A bench instrument has a hinged arm with an optical fibre running along its top. This part covers the fibre and is what the user takes hold of. Distances are from the pivot, heights from the arm's upper face.

- Arm: 18 mm wide, with 3.4 mm screw holes on its centreline at 26 and 79 mm, entered from below.
- Fibre: 1.2 mm jacket, rising from a 2 mm high boot at 92 mm. It may not bend tighter than 15 mm radius. It leaves through a 6.4 mm notch behind the pivot and slides as the arm swings 95°. It comes from a fixed sleeve, 3 mm across, whose end lies 5.8 mm behind the pivot and 1.6 mm up when the arm is open.
- Two screw heads, 3.8 mm wide and 2 mm high, stand at 92 mm, 5.5 mm either side of centre.
- Lifting takes an estimated 205 N mm at the pivot, and the finger force must stay under 3 N, from either side.
- Users steady the open arm here while wiping with 25 N at 92 mm.
- Height: 34 mm at most, to clear the housing behind.
- Cleaned with 70% ethanol; 3,000 yearly.

The fibre's bend gives the cover its arch. Rising at 92 mm, the fibre needs about 17 mm of height to level out at 77 mm, and the inside is 25 mm high there. Outside, the arch peaks at 33 mm.

It is 20 mm wide with 2 mm walls. The 16 mm inside passes the two screw heads, 14.8 mm across, by about 0.5 mm a side.

A finger tab stands out 11 mm on each side, centred at 79 mm, so lifting takes 205/79 = 2.6 N. Steadying the arm puts 25 × 92/79 = 29 N on the tabs. If one tab takes it all at its edge, its 17 x 2.2 mm root sees 29 × 11/13.7 = 23 MPa, about half of what PC-ABS bears.

Two bosses take tapping screws from below, so none show on the closed arm. They are cored against sink marks, 24 mm deep at the front and 27.5 mm at the rear, and the fibre passes beside them. A 4.4 mm slot at the rear lets it out, and clears the sleeve by about 0.6 mm a side when the arm is open.

The rear core is the deeper one because the cover is 30 mm high there: a 24 mm core would leave 6 mm of solid plastic against 2 mm walls, and the boss would sink. At 27.5 mm it leaves 2.5 mm.

At 3,000 a year moulding pays, and the sides have 2° of draft.

The part in build123d (millimetres):

```python
"""Arm cover."""

from functools import cache
from math import radians, tan
from build123d import *

CUT = Mode.SUBTRACT
DRAFT = 1.2
BOSS_TOP = 5.8
PILOT = 2.4
PIN_DRAFT = 0.6
COVER_W, COVER_MID, COVER_A, COVER_B, COVER_SCREWS = 20, 48, 55, 36, [(0, 26), (0, 79)]
TAB_W, TAB_Y = 42, 79


def pad(w, h, z0, z1, at=(0, 0), r=0, draft=0, on=Location(), mode=Mode.ADD):
    """A rectangle with round corners, extruded from z0 to z1 and narrowing by the draft."""
    faces = []
    for z, less in ((z0, 0), (z1, abs(z1 - z0) * tan(radians(draft)))):
        with BuildSketch(Plane(on * Pos(*at, z))) as outline:
            RectangleRounded(w - 2 * less, h - 2 * less, r - less) if r else Rectangle(w - 2 * less, h - 2 * less)
        faces.append(outline.sketch.face())
    return loft(faces, ruled=True, mode=mode) if draft else extrude(faces[0], z1 - z0, mode=mode)


def pins(spots, d, z0, z1, draft=0, on=Location(), mode=Mode.ADD):
    """A round boss or hole at each spot, d across at z0."""
    length, base = abs(z1 - z0), (Align.CENTER, Align.CENTER, Align.MIN)
    with Locations(*[on * Pos(*spot, z0) * Rot(0 if z1 > z0 else 180, 0, 0) for spot in spots]):
        if draft:
            return Cone(d / 2, d / 2 - length * tan(radians(draft)), length, align=base, mode=mode)
        return Cylinder(d / 2, length, align=base, mode=mode)


def holes(spots, d, z0, z1, draft=0, on=Location()):
    return pins(spots, d, z0, z1, draft, on, CUT)


def cover_form(inset):
    with BuildPart() as piece:
        with BuildSketch(Plane.YZ), Locations((COVER_MID, -3)):
            Ellipse(COVER_A - inset, COVER_B - inset)
        extrude(amount=COVER_W, both=True)
        pad(COVER_W - 2 * inset, 3 * COVER_A, 0, COVER_B, (0, COVER_MID), draft=2, mode=Mode.INTERSECT)
        fillet(piece.edges().filter_by(lambda e: e.center().Z > 5 and abs(e.center().X) > 1), 5 - inset)
    return piece.part


@cache
def make_arm_cover():
    with BuildPart() as piece:
        add(cover_form(0))
        pad(TAB_W, 17, 0, 2.2, (0, TAB_Y), 7.5, DRAFT)  # the finger tabs
        add(cover_form(2), mode=CUT)
        with BuildPart(mode=Mode.PRIVATE) as bosses:
            pins(COVER_SCREWS, BOSS_TOP, 0, COVER_B, -0.8)
            add(cover_form(1), mode=Mode.INTERSECT)
        add(bosses.part)
        for spot, depth in zip(COVER_SCREWS, (27.5, 24)):  # the cover is higher over the rear boss
            holes([spot], PILOT, 0, depth, PIN_DRAFT)
        pad(4.4, 14, 0, 8, (0, COVER_MID - COVER_A), draft=2, mode=CUT)  # the fibre's way out
    return piece.part


result = make_arm_cover()
```
